On the rear of a telescope's back plate sits an instrument base that fitters nudge sideways while its screws are slack. They do it with an M8 thumb screw, 45 mm long, and this part holds that screw.

Positions in mm from the plate's centre, depth from its rear face:
- Thumb screw: parallel to the plate, at x = 118, depth 30. The underside of its knob stays near y = -150, and it pushes toward +y.
- The base's edge, which it meets, is about 43 mm beyond y = -150.
- Two M6 screws come through the plate at (120, -140) and (148, -140) and reach 10 mm past it.
- A round spacer of 150 mm radius stands on the plate's centre; keep clear of it.
- Hand force gives about 600 N of push.

Six a year, for outdoor air under a dome.

The push of 600 N acts 30 mm from the plate, so the root sees 18 Nm. A piece of 20 mm plate, 70 mm wide, carries that at 4 MPa. The thickness is there for the threads: the thumb screw gets 20 mm of M8 and still sticks out more than 20 mm to reach the base's edge.

The two M6 holes are tapped into the seating edge, in the middle of the thickness, 16 mm deep for 10 mm of screw. One lies almost under the thumb screw, and 10 mm of metal remains between the two threads. The lug runs 14 mm past the thumb screw's axis. Its nearest corner stays 8 mm outside the spacer.

I cut the outline by laser from aluminium plate, tap three holes and anodise it. An angle bracket would need a bend and still be thin at the thread.

The part in CadQuery (millimetres):

```python
"""Knob lug. The origin lies on the plate's rear face at its x = 118, y = -150; here y is the depth, and z runs toward the plate's +y."""

import cadquery as cq

KNOB_DROP = 30
LUG_T = 20
LUG_SCREWS = (2, 30)


lug = (
    cq.Workplane("XY")
    .box(28 + 42, KNOB_DROP + 14, LUG_T, centered=False)
    .translate((-28, 0, 0))
    .edges("|Z")
    .fillet(5)
)
lug = lug.cut(cq.Workplane("XY").center(0, KNOB_DROP).circle(8 / 2).extrude(LUG_T))

screws = (
    cq.Workplane("XZ")
    .pushPoints([(x, LUG_T / 2) for x in LUG_SCREWS])
    .circle(6 / 2)
    .extrude(-16)
)
lug = lug.cut(screws)

result = lug
```
